- Yearly need: 3,000, one per machine.
- A benchtop centrifuge has a cam that unlocks its lid by hex key during a power cut. This spring turns the cam back and holds it against its stop.
- Measure from the cam's axis and the ledge on which the spring lies. Angles run anticlockwise from the right, seen from above.
- The spring surrounds a fixed sleeve, 11.8 mm across. The cam's disc turns 2.6 mm above the ledge.
- Moving end: a 2.4 mm peg on the cam, 9.7 mm out, from 0.7 mm below the ledge up to the disc. It travels clockwise from 45 to -25 degrees.
- Fixed end: a 3.6 mm post, 10 mm out at -65.4 degrees. A like post at +65.4 must stay clear.
- Torque: about 9 N mm at rest. At full turn the key should need about 35 N mm, hook included.
- Spilt water or ethanol can reach it.

With only 2.6 mm of height around a sleeve, a low helical torsion spring fits. It is coiled from 0.6 mm stainless spring wire, which withstands the spills.

- **Torque.** 2.55 turns of 14 mm mean diameter give 193,000 x 0.6⁴ / (64 x 14 x 2.55) = 11 N mm per radian, or 0.19 per degree. The shape is drawn as fitted at rest, wound 47 degrees from free for the 9 N mm. Another 70 degrees make it 22, which leaves 13 for the hook.
- **Stress.** 32 x 22 / (π x 0.6³) = 1,040 MPa at full turn, which calls for hard spring wire.
- **Diameter.** Winding shrinks the coil to 14 x 2.55 / 2.74 = 13.0 mm. Its inside is then 12.4 mm and still clears the sleeve.
- **Height.** At 0.7 mm pitch it stands 2.4 mm high. One more turn would need 2.7 mm even with the turns touching.
- **Straight legs, 7.5 mm.** They bear on the inner sides of peg and post, and the winding keeps them there without hooks.
- **Hand of the coil.** It rises anticlockwise, so the key winds it tighter.

The model, in CadQuery:

```python
"""Return spring, as fitted at rest.

The cam's axis is z, upward. z = 0 is the middle of the lower leg's wire, 0.3 mm above the ledge.
x points to where the coil starts, at 73.8 degrees in the brief's angles.
"""

from math import acos, asin, cos, degrees, radians, sin
import cadquery as cq

CAM_TURN = 70
WING = 40
POST_D, POST_R, PEG_D, PEG_R, PEG_ANGLE = 3.6, 10, 2.4, 9.7, 45
POST_ANGLE = (CAM_TURN + WING) / 2 + degrees(asin(POST_D / 2 / POST_R))
RETURN_R = 7
RETURN_WIRE = 0.6
RETURN_PITCH = 0.7
RETURN_LEG = 7.5
RETURN_START = PEG_ANGLE + degrees(acos((RETURN_R + (RETURN_WIRE + PEG_D) / 2) / PEG_R))
RETURN_END = -POST_ANGLE - degrees(acos((RETURN_R + (RETURN_WIRE + POST_D) / 2) / POST_R))
RETURN_TURNS = 3 + (RETURN_END - RETURN_START) / 360
radius = RETURN_R
wire = RETURN_WIRE
pitch = RETURN_PITCH
turns = RETURN_TURNS
legs = (RETURN_LEG, RETURN_LEG)

coil = cq.Wire.makeHelix(pitch, turns * pitch, radius).Edges()[0]
start, end = coil.startPoint(), coil.endPoint()
end_angle = radians(360 * turns)
end_leg = cq.Vector(-legs[1] * sin(end_angle), legs[1] * cos(end_angle), 0)
path = cq.Wire.assembleEdges(
    [
        cq.Edge.makeLine(start - cq.Vector(0, legs[0], 0), start),
        coil,
        cq.Edge.makeLine(end, end + end_leg),
    ]
)

spring = (
    cq.Workplane("ZX", origin=(radius, -legs[0], 0))
    .circle(wire / 2)
    .sweep(path, isFrenet=True, transition="transformed")
)

result = spring
```
